- This piece closes the right side of a robot's elbow fork after the forearm has been laid in.
- Datum: shoulder axis and the link's middle plane; x runs to the elbow axis at 560 mm, z is up.
- Link: a flat joint face 35 mm right of the middle plane, from x = 303 to about 395 mm. The cables come through a 34 mm hole in it, at x = 347, z = 14 mm. Flange sealant closes the joint.
- Forearm: its hub ends 61 mm from the middle plane. Its support bearing, 106 mm outside and 8 mm wide, starts at 64 mm. A 124 mm face seal runs on the fork's inner face. Its motor reaches through the bearing to 90 mm from the middle plane, and the cables pass beside it. The forearm folds down to 156 degrees from straight, into a scoop under the fork's crotch that link and prong share.
- Stop bar: 16 mm, at x = 447, z = 4, ending 80 mm from the middle plane. It takes 3.2 kN, shared by both prongs.
- Two cable couplings, each on a 5 mm peg, and two M4 earth screws lie inside, under a removable cover on the outer face.
- The forearm weighs about 25 kg loaded. Its two elbow bores must stay in line.
- IP65; 1,500 a year.

A hollow shell with bosses inside suits a gravity die casting in A356 with a sand core. Walls are 6 mm, but 7 mm beside the fork's gap and 10 mm in the outer face. That face, 104 mm from the middle plane, is open under the cover for the cables.

Four M8 screws clamp the prong through a 12 mm flange. They cannot hold a bearing in line, so two 6 mm dowels do. Their holes are drilled through both castings while a mandrel fills the two elbow bores, and the castings then stay a pair. Narrow ways through the prong let the drill reach them.

The bearing seat is 9.5 mm deep for the 8 mm ring. The bar's pocket is 16.5 mm wide and ends 0.5 mm beyond the bar. A 0.3 mm gap at the prong's rear end ensures that only the joint face seats.

CAD program (CadQuery, mm):

```python
"""Link prong."""

import math
import cadquery as cq

LINK = 560  # from the shoulder axis, A2, to the elbow axis, A3
A3_LIMIT = 156


def right(y, x=0, z=0):
    """A face that looks along -y. Its own x is x, its own y is z."""
    return cq.Workplane("XZ", origin=(x, y, z))


def polar(r, angle):
    return r * math.cos(math.radians(angle)), r * math.sin(math.radians(angle))


def both(*spots):
    """Each spot, and its mirror image across the first axis."""
    return [(u, s * v) for u, v in spots for s in (1, -1)]


def normals(rounds):
    """The outward direction of each straight that joins a round (u, v, radius) to the next, anticlockwise."""
    return [math.degrees(math.atan2(b[1] - a[1], b[0] - a[0]) - math.acos((a[2] - b[2]) / math.dist(a[:2], b[:2]))) for a, b in zip(rounds, rounds[1:] + rounds[:1])]


def outline(at, rounds):
    """The wire of a string drawn round the rounds."""
    ways = normals(rounds)
    for k, (u, v, r) in enumerate(rounds):
        sweep = (ways[k] - ways[k - 1]) % 360
        start, middle, end = [(u + du, v + dv) for du, dv in (polar(r, ways[k - 1] + sweep * t) for t in (0, 0.5, 1))]
        at = at.lineTo(*start) if k else at.moveTo(*start)
        at = at.threePointArc(middle, end)
    return at.close()


def block(x0, x1, y0, y1, z0, z1):
    return cq.Workplane("XY", origin=(x0, y0, z0)).box(x1 - x0, y1 - y0, z1 - z0, centered=False)


def plugs(d, near, far, spots):
    """Cylinders along y, from near down to far, at spots (x, z)."""
    return right(near).pushPoints(spots).circle(d / 2).extrude(near - far)


def spun(y, spots, corners):
    """Solids of revolution about y, from corners (radius, height above y), at spots (x, z)."""
    tool = cq.Workplane("XY").polyline([(0, 0), *corners]).close().revolve(360, (0, 0), (0, 1)).val()
    return cq.Workplane(obj=cq.Compound.makeCompound([tool.translate(cq.Vector(x, y, z)) for x, z in spots]))


def rise(length, degrees):
    return length * math.tan(math.radians(degrees))


def tapped_m4(y, spots, depth):
    """M4 threads, drilled three pitches deeper."""
    drill, deep = 3.3 / 2, depth + 3 * 0.7
    return spun(y, spots, [(2, 0), (2, depth), (drill, depth), (drill, deep), (0, deep + rise(drill, 20))])


LEAD_IN = 0.5
TIGHT = 0.02
DOWEL_D = 6
THIN_W = 8  # width of the elbow's support bearing
BEARING_D = 106
WALL = 6  # of the large castings
DRAFT = 2  # of cast and moulded flanks
STOCK = 1.5  # on faces that are milled
HUB_HALF, LINK_R = 50, 68
FORK_IN, FORK_OUT, FORK_FROM, FORK_FULL = 63, 104, 325, 384
CROTCH, PRONG_Y, PRONG_X = 395, -35, 303
NECK_X = 250  # where the modelled part of the neck starts
LINK_EDGE = 5


def link_plan(inset=0):
    """The right half of the link seen from above: neck, then the flare to the fork."""
    neck, out, shift = HUB_HALF - inset, FORK_OUT - inset, inset * 0.4
    return (
        cq.Workplane("XY", origin=(0, 0, -100))
        .polyline([(NECK_X, 10), (NECK_X, -neck), (FORK_FROM + shift, -neck), (FORK_FULL + shift, -out), (2 * LINK, -out), (2 * LINK, 10)])
        .close()
        .extrude(200)
        .edges(cq.selectors.NearestToPointSelector((FORK_FROM + shift, -neck, 0)))
        .fillet(55 + inset)
    )


def link_skin(wall=0):
    r, deep = LINK_R - wall, FORK_OUT + 10
    tip = r - rise(deep, DRAFT)
    section = cq.Workplane("YZ", origin=(LINK, 0, 0))
    straight = section.polyline([(0, -r), (0, r), (-deep, tip), (-deep, -tip)]).close().extrude(200 - LINK)
    end = section.polyline([(0, 0), (0, r), (-deep, tip), (-deep, 0)]).close().revolve(180, (0, 0), (1, 0))
    return (
        straight.union(end)
        .intersect(link_plan(wall))
        .edges()
        .filter(lambda e: HUB_HALF - wall - 1 < abs(e.Center().y) < FORK_OUT - wall - 1 and e.Length() > 25 and e.BoundingBox().xlen > 5)
        .fillet(LINK_EDGE - wall / 6)
    )


def trough(floor, far, near, side):
    return [(floor + 500, near - side, near), (floor + 500, side - far, far), (floor + far, side - far, far), (floor + near - 2, near - side, near)]


def fork_gap(wall=0):
    """The gap of the fork, its lips eased as far as the round ends, and the scoop under the crotch into which the forearm folds."""
    rounds = trough(CROTCH, 50, 26, FORK_IN)
    x, y, near = rounds[3]
    way = normals(rounds)[2] % 360
    r = near + wall
    leg = rise(8, 22.5)
    d = leg / math.sqrt(2)

    def lips(angle, inner):
        """Upright section of the gap, from the middle of the near round outwards."""
        return (
            cq.Workplane(cq.Plane(origin=(x, y, 0), xDir=(*polar(1, angle), 0), normal=(*polar(1, angle - 90), 0)))
            .moveTo(inner, -105)
            .lineTo(r + 44, -105)
            .lineTo(r + d, -61 - d)
            .tangentArcPoint((r, -61 + leg), relative=False)
            .lineTo(r, 61 - leg)
            .tangentArcPoint((r + d, 61 + d), relative=False)
            .lineTo(r + 44, 105)
            .lineTo(inner, 105)
            .close()
        )

    gap = (
        lips(way, 0).revolve(270 - way, (0, 0), (0, 1))
        .union(lips(270, -20).extrude(-500))
        .union(lips(way, -20).extrude(20))
        .cut(plugs(2 * LINK_R + 8, -FORK_IN - wall, -2 * FORK_OUT, [(LINK, 0)]))
    )
    c, s = polar(1, A3_LIMIT + 2 - 90)
    folded = cq.Workplane(cq.Plane(origin=(LINK, 0, 0), xDir=(c, 0, -s), normal=(s, 0, c))).workplane(offset=-420)
    scoop = outline(folded, [(u, v, q + wall) for u, v, q in trough(-44, 20, 20, FORK_IN - 0.5)]).extrude(310)
    return gap.union(scoop)


BAR_D = 16
A3_BAR = 160
PRONG_WALL = FORK_IN + 13
LINK_WINDOW = [(0, 0, 43), (-132, 26, 17), (-132, -26, 17)]
LINK_SCREWS = both((-141, 51), (-76, 51), (-10, 51)) + [(49, -16)]
PRONG_SCREWS = [(322, 53), (376, 50), (319, -27), (378, 2)]
PRONG_DOWELS = [(349, 53), (336, -27)]
PRONG_SEAT, PRONG_HOLE = PRONG_Y - 12, (347, 14, 34)
A3_STOP, BAR_BOSS = (LINK - 113, 4), 85  # the forearm's flat belly and back meet the 22 mm sleeve on the bar at 157.2 and -121.4 degrees
COUPLING_AT = [(LINK - 116, 30.5), (LINK - 116, -27)]
COUPLING_FLOOR = -FORK_IN - 10
PRONG_EARTH = both((LINK - 60, 8))  # the earth lead comes to one screw, and goes on from the other
SPLIT = 0.3  # open seam where a bolted half ends


def link_core():
    """The room of the right prong."""
    room = (
        link_skin(WALL)
        .cut(fork_gap(WALL + 1))
        .cut(block(PRONG_X - 8, CROTCH + 40, PRONG_SEAT - 1, PRONG_Y + 10, -80, 80))
        .cut(plugs(132, 0, -PRONG_WALL - STOCK, [(LINK, 0)]))
        .cut(block(FORK_FULL, 2 * LINK, -200, 10 - FORK_OUT, -80, 80))
        .cut(plugs(23, PRONG_Y + 23, -FORK_OUT, PRONG_SCREWS))
    )
    for x, z in PRONG_DOWELS:
        room = room.cut(outline(right(PRONG_Y), [(x, z, 9), (x, math.copysign(90, z), 25)]).extrude(FORK_OUT + PRONG_Y))
    room = room.cut(plugs(BAR_D + 13, 0, -BAR_BOSS, [A3_STOP])).cut(plugs(14, -FORK_IN, COUPLING_FLOOR, COUPLING_AT))
    window = outline(right(14 - FORK_OUT, LINK), LINK_WINDOW).extrude(20)
    return room.union(window).union(plugs(PRONG_HOLE[2], PRONG_Y + 14, PRONG_SEAT - 3, [PRONG_HOLE[:2]]))


prong = (
    link_skin()
    .intersect(block(PRONG_X + SPLIT, 2 * LINK, -200, PRONG_Y, -100, 100))
    .cut(fork_gap())
    .cut(link_core())
)

# screw pockets, and the prong screws
prong = prong.cut(plugs(14.5, PRONG_SEAT, -FORK_OUT - 1, PRONG_SCREWS)).cut(plugs(9, PRONG_Y, PRONG_Y - 14, PRONG_SCREWS))

# cover screws
prong = prong.cut(tapped_m4(-FORK_OUT, [(LINK + u, v) for u, v in LINK_SCREWS], 12))

# way for the reamer, and the prong dowels
prong = prong.cut(plugs(7, PRONG_SEAT, 20 - FORK_OUT, PRONG_DOWELS)).cut(plugs(DOWEL_D - TIGHT, PRONG_Y + 10, PRONG_SEAT, PRONG_DOWELS))

# stop bar
prong = prong.cut(plugs(BAR_D + 0.5, 1 - FORK_IN, -A3_BAR / 2 - 0.5, [A3_STOP]))

# pegs of the couplings
prong = prong.cut(spun(COUPLING_FLOOR, COUPLING_AT, [(2.5, 0), (2.5, 6.5), (0, 6.5 + rise(2.5, 20))]))

# seat of the earth screws, and the earth screws
earth_seat = [(x + back, z, 6.5) for (x, z), back in zip(PRONG_EARTH[::-1] + PRONG_EARTH, (0, 0, -8, -8))]
prong = prong.cut(outline(right(-PRONG_WALL), earth_seat).extrude(2)).cut(tapped_m4(-PRONG_WALL, PRONG_EARTH, 6))

# bearing seat, with a lead-in, and bearing shoulder
r, depth = BEARING_D / 2, THIN_W + 1.5
prong = prong.cut(spun(-FORK_IN, [(LINK, 0)], [(r + LEAD_IN, 0), (r, -LEAD_IN), (r, -depth), (0, -depth)]))
prong = prong.cut(plugs(BEARING_D - 4, -FORK_IN - THIN_W, -FORK_IN - THIN_W - 8, [(LINK, 0)]))

result = prong
```
